A spray head hangs from a drone's arm on a folding hollow stalk, split lengthwise. Design the half without screw heads. Depths are from the pivot's axis; x runs across the stalk along the split.

- Pivot: an M6 screw through a 7 mm lug with a 12 mm hole, centred on the split. Springs clamp the joint with 600 N. The lug ends in a flat 16 mm down, which stops the stalk when lowered.
- Folded, the stalk lies 1° past parallel to a tube whose underside is 38 mm from the pivot, and must rest on it.
- Motor: 30 mm across, from 150 to 195 mm down, with a 33 × 4 mm key across its top. It needs cooling air. A collar closes the stalk at 198 mm; its neck, 25.6 mm across, reaches up inside to the motor.
- The motor's lead enters just under the pivot, from outside.
- A hose clip needs a 28 mm round waist at 120 mm.
- The other half brings six 2.9 mm tapping screws, which reach 6.5 mm past the split: x = ±10.5 at 28 mm, ±8 at 92 mm, ±9.5 at 142 mm.
- Outdoors, in spray; 6,000 a year.

A hollow half-shell with this many features, 6,000 times a year, is a moulding. PA6-GF30 is stiff enough for the clamped eye. The wall is about 2.2 mm.

The outside follows the contents: 38 mm across at the shoulder and the motor, 28 mm at the waist for the clip. The shoulder, 16 mm down, meets the lug's flat.

The eye is a 4 mm plate beside the lug, backed by two ribs. An 11.8 mm spigot enters the lug's hole, so the stalk turns on that and not on the screw's thread.

Inside, a slot takes the motor's key and stops the case turning. Three slots let air reach it; they narrow outward, to 2.5 mm at the outside for the middle one and 2.8 mm for the other two. A window in the shoulder admits the lead.

The six bosses have 2.3 mm pilots, 7.5 mm deep, and wells from outside keep them from becoming thick lumps. A pad 186 mm down stands 34.5 mm from the stalk's axis and meets the tube when the stalk is folded.

The part in FreeCAD (millimetres):

```python
"""Stalk shell B."""

from math import radians, sin, tan
import FreeCAD as App
import Part
from FreeCAD import Vector

BOTH = (1, -1)
DRAFT = 1
SHUT_OFF = 4
LUG_T = 7
LUG_HOLE = 12
STALK_WALL = 2.2
SHOULDER = 16
EYE_Y = 7.5
STALK = [(19, SHOULDER), (19, 34), (15, 48), (14, 110), (14, 128), (17, 142), (19, 156), (18.5, 198)]
STALK_SCREWS = [(s * x, z) for x, z in ((10.5, 28), (8, 92), (9.5, 142)) for s in BOTH]
STALK_VENTS, STALK_VENT = (-8, 0, 8), (3.6, 162, 184)  # across; width, from, to, as they are 11 mm from the seam: they narrow outward
SPINNER_D = 30
SPINNER_TOP = 150
SPINNER_FACE = 195
SPINNER_LUGS = (33, 4)  # they key the motor in the shells
COLLAR_TOP = 198
BUFFER = 186
BUFFER_X = 34.5
LEAD_WINDOW = (9, 9.5, 26)  # in each shoulder, under the pivot: width, from the seam, and down to
Y = Vector(0, 1, 0)
Z = Vector(0, 0, 1)


def oblong(u0, u1, v0, v1, r=0):
    return [(u0, v0, r), (u1, v0, r), (u1, v1, r), (u0, v1, r)]


def inset(points, by):
    """The same corners, anticlockwise and convex, with every side moved inward."""
    moved = []
    for before, (u, v, r), after in zip(points[-1:] + points[:-1], points, points[1:] + points[:1]):
        a = (Vector(u, v, 0) - Vector(before[0], before[1], 0)).normalize()
        b = (Vector(after[0], after[1], 0) - Vector(u, v, 0)).normalize()
        shift = Z.cross(a + b) * (by / (1 + a.dot(b)))
        moved.append((u + shift.x, v + shift.y, r and max(r - by, r / 2)))
    return moved


def outline(points, y=0):
    """A wire through corners (x, z) or (x, z, radius), at y."""
    corners = [Vector(p[0], y, p[1]) for p in points]
    radii = [p[2] if len(p) > 2 else 0 for p in points]
    bends = []
    for before, p, after, r in zip(corners[-1:] + corners[:-1], corners, corners[1:] + corners[:1], radii):
        if r:
            a, b = (before - p).normalize(), (after - p).normalize()
            half = a.getAngle(b) / 2
            middle = p + (a + b).normalize() * (r / sin(half) - r)
            bends.append((p + a * (r / tan(half)), middle, p + b * (r / tan(half))))
        else:
            bends.append((p, None, p))
    edges = []
    for (start, middle, end), following in zip(bends, bends[1:] + bends[:1]):
        if middle is not None:
            edges.append(Part.Arc(start, middle, end).toShape())
        edges.append(Part.LineSegment(end, following[0]).toShape())
    return Part.Wire(edges)


def drafted(points, y, length, draft=DRAFT):
    """An outline drawn outward from y, with draft."""
    far = inset(points, length * tan(radians(draft)))
    return Part.makeLoft([outline(points, y), outline(far, y + length)], True, True)


def rod(start, way, d, length, draft=0):
    """A round boss or hole from a point along a direction; draft narrows it."""
    if draft:
        return Part.makeCone(d / 2, d / 2 - length * tan(radians(draft)), length, start, way)
    return Part.makeCylinder(d / 2, length, start, way)


def spin(profile, angle=360):
    """Revolves (radius, z) about z."""
    return Part.Face(outline(profile)).revolve(Vector(0, 0, 0), Z, angle)


EYE = [(16.5, -SHOULDER - 2, 0), (17.5, 17, 16), (-17.5, 17, 16), (-16.5, -SHOULDER - 2, 0)]


def stalk_room():
    inner = [(r - STALK_WALL, -s) for r, s in STALK]
    room = spin([(0, -SHOULDER - STALK_WALL - 0.1), (inner[0][0], -SHOULDER - STALK_WALL - 1.4), *inner[1:6], (15.3, 2.2 - SPINNER_TOP), (11, 2 - SPINNER_TOP), (11, 0.1 - SPINNER_TOP),
                 (SPINNER_D / 2, -SPINNER_TOP), (SPINNER_D / 2, -SPINNER_TOP - 6), (16.6, -SPINNER_TOP - 9), (16.3, 9 - SPINNER_FACE), (SPINNER_D / 2, 6 - SPINNER_FACE),
                 (SPINNER_D / 2, -SPINNER_FACE), (13, -SPINNER_FACE - 0.1), (13, -COLLAR_TOP - 1), (0, -COLLAR_TOP - 14)])
    wide, thick = SPINNER_LUGS
    return room.fuse(Part.makeBox(wide, thick, 8, Vector(-wide / 2, -thick / 2, -SPINNER_TOP - 8)))


def stalk_vents():
    """They let the downwash reach the sealed motor."""
    wide, top, low = STALK_VENT
    return [drafted(oblong(x - wide / 2, x + wide / 2, -low, -top, 1), 11, 10, SHUT_OFF) for x in STALK_VENTS]


def lead_window():
    """The lead passes over the pivot's head, so that folding needs no slack."""
    wide, inner, low = LEAD_WINDOW
    return drafted(oblong(-wide / 2, wide / 2, -low, 4 - SHOULDER, 2), inner, 12, -SHUT_OFF)


shell = spin([(0, -SHOULDER), (STALK[0][0], -SHOULDER - 0.3), *[(r, -s, 12) for r, s in STALK[1:-1]], (STALK[-1][0], 0.3 - COLLAR_TOP), (0, -COLLAR_TOP)], 180)
shell = shell.cut(stalk_room())
shell = shell.fuse(drafted(oblong(-BUFFER_X, -17, -BUFFER - 7, -BUFFER + 7, 3), 0, 3.5))  # rests on the tube when folded

core = spin([(0, -SHOULDER), *[(r - 1, -s) for r, s in STALK], (0, -COLLAR_TOP)])
for x, z in STALK_SCREWS:
    shell = shell.fuse(rod(Vector(x, 0, -z), Y, 8, 20, -DRAFT).common(core))
    shell = shell.cut(rod(Vector(x, 9, -z), Y, 5.8, 20, -DRAFT))
    shell = shell.cut(rod(Vector(x, 0, -z), Y, 2.3, 7.5))

shell = shell.fuse(drafted(EYE, LUG_T / 2, EYE_Y - LUG_T / 2))
for s in BOTH:
    shell = shell.fuse(Part.makeLoft([outline(oblong(s * 10.5, s * 13, -SHOULDER - 2, 8), EYE_Y),
                                      outline(oblong(s * 10.7, s * 12.7, -SHOULDER - 1.8, -12), 13)], True, True))
shell = shell.fuse(rod(Vector(0, LUG_T / 2, 0), -Y, LUG_HOLE - 0.2, LUG_T / 2 - 0.4, DRAFT)).removeSplitter()
shell = shell.cut(rod(Vector(0, 0, 0), Y, 6.3, EYE_Y, -DRAFT))
shell = shell.cut([lead_window(), *stalk_vents()]).removeSplitter()

result = shell.mirror(Vector(0, 0, 0), Y)
Part.show(result)
```
